- Closes the right half of a robot's waist, between chassis and deck. Datum: floor under the axle's middle; x right, y aft, z up, in mm.
- Lies on a rim at z 150, whose lower edge is at x 375. The deck's underside is at z 249.
- M6 seats: (335, -280) and (314, -374) at z 150; (314, 374) at z 180.
- Wheel: 180 across, 50 wide, centred at x 355, z 90; rises 11.
- Posts of 30 at (140, ±300) pass up through it.
- A scanner at (0, -415) must see 20° behind abeam at z 190. Rear scanners look over the tail at the same height.
- Neighbours: nose cover (x to 135, ahead of y -352, top at z 153); tail cover (x to 262, behind y 347, top at z 183).
- Must come off sideways with deck and posts in place, the wheel removed.
- ±20 K; light knocks. 200 a year, with a left-hand partner.

Vacuum forming suits 200 a year: one cheap tool forms both halves from a single black ABS sheet, which is then parted down the middle and routed. The wall is 3 mm, and the rises have 3° of draft to leave the tool.

The neck rises to z 246, 3 mm under the deck. Its front corner stands at x 195, y -335 and its flank slants back from there, which clears the scanner's line of sight. The rear step ends at z 183, 7 mm under the scan plane.

At the wheel the neck steps in to x 322, and the flat apron is cut away for 104 mm each way. The top is open from y -317 to 324, so the cover slides out past the posts, which reach ±315.

Warming by 20 K moves holes 748 mm apart by about 1.3 mm, so the M6 screws pass through 7.5 mm holes. Seams of 1 mm part it from its neighbours.

The part in FreeCAD (millimetres):

```python
"""Right waist cover. Here x runs to the left, so this half lies at negative x; y and z run as in the brief."""

import math
import FreeCAD as App
import Part
from FreeCAD import Vector


def sin(degrees):
    return math.sin(math.radians(degrees))


def cos(degrees):
    return math.cos(math.radians(degrees))


def tan(degrees):
    return math.tan(math.radians(degrees))


SIDES = (1, -1)
HALF, NOSE = 375, 517  # half the width and half the length, at the rim's lower edge
BOW, CORNER, FLAT = 635, 88, 8  # radius of the ends and of the corners, and the flat between them
BOW_CENTRE = BOW - NOSE
BOW_ANGLE = math.degrees(math.asin((HALF - CORNER) / math.hypot(BOW - CORNER, FLAT)) - math.atan2(FLAT, BOW - CORNER))
RIM_TOP = 150
COVER_WALL, COVER_INSET, COVER_DRAFT, COVER_EDGE, COVER_TOP = 3, 15, 3, 9, 246
STEP_INSET, STEP_START, STEP_SHIFT, STEP_HIGH = 20, 116, 12, 30  # the raised rear of the waist cover
NECK = [(195, -335), (350, -155), (350, -108), (322, -108), (322, 108), (350, 108), (350, 290), (215, 342)]
NECK_CORNER, NECK_FLANGE = 12, 18
WHEEL_GAP = (326, 104)  # where the cover gives way to a wheel
COVER_SEAM, COVER_HOLE = 1, 7.5  # the halves part in the middle; the holes let the plastic grow
END_COVERS, END_COVER_CORNER = {-1: (135, 352), 1: (262, 347)}, 10  # nose cover and tail cover, which come off for the scanners: half the width, and where each starts
SIDE_PILLARS, CORNER_PILLARS = [[(side * x, -y) for side in SIDES] for x, y in ((335, 280), (314, 374))]
HOOD_Z = 255


def mirrored(half):
    """A closed outline from the corners of its left half."""
    return [*half, *[(-x, y) for x, y in half[::-1]]]


def rounded(points, radius):
    """The corner arcs of a polygon, each as centre x, centre y, radius, start angle and end angle."""
    arcs = []
    for i, (x, y) in enumerate(points):
        x0, y0 = points[i - 1]
        x1, y1 = points[(i + 1) % len(points)]
        heading = math.degrees(math.atan2(y - y0, x - x0))
        turn = (math.degrees(math.atan2(y1 - y, x1 - x)) - heading + 180) % 360 - 180
        start = heading - math.copysign(90, turn)
        back = radius * tan(abs(turn) / 2)
        arcs.append((x - back * cos(heading) - radius * cos(start),
                     y - back * sin(heading) - radius * sin(start),
                     radius, start, start + turn))
    return arcs


def rectangle(x, y, length, width, radius):
    """The corner arcs of a rectangle centred on x, y."""
    a, b = length / 2, width / 2
    return rounded([(x - a, y - b), (x + a, y - b), (x + a, y + b), (x - a, y + b)], radius)


def outline(arcs, z=0, inset=0):
    """A closed wire of arcs with straight lines between them, moved inwards by the inset."""
    curves = []
    for x, y, radius, start, end in arcs:
        r = radius - inset if end > start else radius + inset
        curves.append([Vector(x + r * cos(a), y + r * sin(a), z) for a in (start, (start + end) / 2, end)])
    edges = []
    for curve, following in zip(curves, curves[1:] + curves[:1]):
        edges.append(Part.Arc(*curve).toShape())
        edges.append(Part.LineSegment(curve[2], following[0]).toShape())
    return Part.Wire(edges)


def prism(arcs, z, height):
    return Part.Face(outline(arcs, z)).extrude(Vector(0, 0, height))


def plan(inset):
    """The arcs of the front of the chassis in plan, inset from the rim."""
    x = HALF - CORNER
    y = BOW_CENTRE - (BOW - CORNER) * cos(BOW_ANGLE) + FLAT * sin(BOW_ANGLE)
    return [(-x, y, CORNER - inset, 180, 270 - BOW_ANGLE),
            (0, BOW_CENTRE, BOW - inset, 270 - BOW_ANGLE, 270 + BOW_ANGLE),
            (x, y, CORNER - inset, 270 + BOW_ANGLE, 360)]


def turned(arcs, shift=0):
    """Arcs turned to the rear, then shifted forwards."""
    return [(-x, -y - shift, radius, start + 180, end + 180) for x, y, radius, start, end in arcs]


def drafted(arcs, inset, height, edge):
    """A rise with drafted sides and a rounded top edge."""
    top = RIM_TOP + height
    body = Part.makeLoft([outline(arcs, RIM_TOP, inset),
                          outline(arcs, top, inset + height * tan(COVER_DRAFT))], True, True)
    return body.makeFillet(edge, [e for e in body.Edges if e.CenterOfMass.z > top - 0.01])


def on_base(rise, inset):
    """A rise of the waist cover, blended into the flat round it."""
    top = RIM_TOP + COVER_WALL - inset
    base = Part.makeBox(2 * HALF, 2 * NOSE, 2 * COVER_WALL, Vector(-HALF, -NOSE, top - 2 * COVER_WALL))
    body = base.fuse(rise).removeSplitter()
    foot = [e for e in body.Edges
            if abs(e.CenterOfMass.z - top) < 0.01
            and abs(e.CenterOfMass.x) < HALF - 1 and abs(e.CenterOfMass.y) < NOSE - 1]
    return body.makeFillet(COVER_WALL + inset, foot)


COVER_LEAN = COVER_WALL * tan(COVER_DRAFT)


def step_body(inset=0):
    """The raised rear of the waist on its base."""
    x = HALF - STEP_INSET + COVER_LEAN - NECK_CORNER
    y = STEP_START + NECK_CORNER
    arcs = turned(plan(STEP_INSET - COVER_LEAN), STEP_SHIFT)
    arcs += [(-x, y, NECK_CORNER, 180, 270), (x, y, NECK_CORNER, 270, 360)]
    return on_base(drafted(arcs, inset, STEP_HIGH + COVER_WALL - inset, COVER_EDGE - inset), inset)


def waist_body(inset=0):
    """The two rises of the waist cover on their base: the neck, and the step behind it."""
    neck = drafted(rounded(mirrored(NECK), NECK_CORNER), inset - COVER_LEAN,
                   COVER_TOP - inset - RIM_TOP, COVER_EDGE - inset)
    body = step_body(inset).fuse(on_base(neck, inset)).removeSplitter()
    # the foot of the neck's rear, on top of the step
    step_top = RIM_TOP + STEP_HIGH + COVER_WALL - inset
    rear = [e for e in body.Edges
            if abs(e.CenterOfMass.z - step_top) < 0.01
            and abs(e.CenterOfMass.x) < 0.01 and abs(e.CenterOfMass.y - NECK[-1][1]) < 10]
    return body.makeFillet(COVER_WALL + inset, rear)


def apron():
    front = plan(COVER_INSET)
    body = prism(front + turned(front), 0, HOOD_Z)
    for side in SIDES:
        body = body.cut(prism(rectangle(side * (WHEEL_GAP[0] + 50), 0, 100, 2 * WHEEL_GAP[1], 10), 0, HOOD_Z))
    return body


def neck_opening():
    (x0, y0), (x1, y1), (x2, y2), (x3, y3) = NECK[0], NECK[1], NECK[-2], NECK[-1]
    half = [(x0 - NECK_FLANGE, y0 + NECK_FLANGE), (NECK[3][0] - NECK_FLANGE, y1 - NECK_FLANGE), (NECK[3][0] - NECK_FLANGE, y2 - 4), (x3 - 4, y3 - NECK_FLANGE)]
    return rounded(mirrored(half), 20)


def end_field(end, gap=0):
    """Where the nose cover (end -1) or the tail cover (end 1) lies in plan, with a gap round it."""
    half, start = END_COVERS[end]
    return rectangle(0, end * NOSE, 2 * (half + gap), 2 * (NOSE - start + gap), END_COVER_CORNER + gap)


def at_tail(points):
    return [(x, -y) for x, y in points]


COVER_HOLES = SIDE_PILLARS + CORNER_PILLARS + at_tail(CORNER_PILLARS)

cover = waist_body().cut(waist_body(COVER_WALL))
cover = cover.common(apron())
cover = cover.cut(prism(neck_opening(), COVER_TOP, -COVER_WALL - 1))
depth = STEP_HIGH + 2 * COVER_WALL
for end in END_COVERS:
    cover = cover.cut(prism(end_field(end, COVER_SEAM), RIM_TOP, depth))
for x, y in COVER_HOLES:
    cover = cover.cut(Part.makeCylinder(COVER_HOLE / 2, depth, Vector(x, y, RIM_TOP)))
cover = cover.common(Part.makeBox(HALF - COVER_SEAM / 2, 2 * NOSE, HOOD_Z, Vector(-HALF, -NOSE, 0)))

result = cover.removeSplitter()
Part.show(result)
```
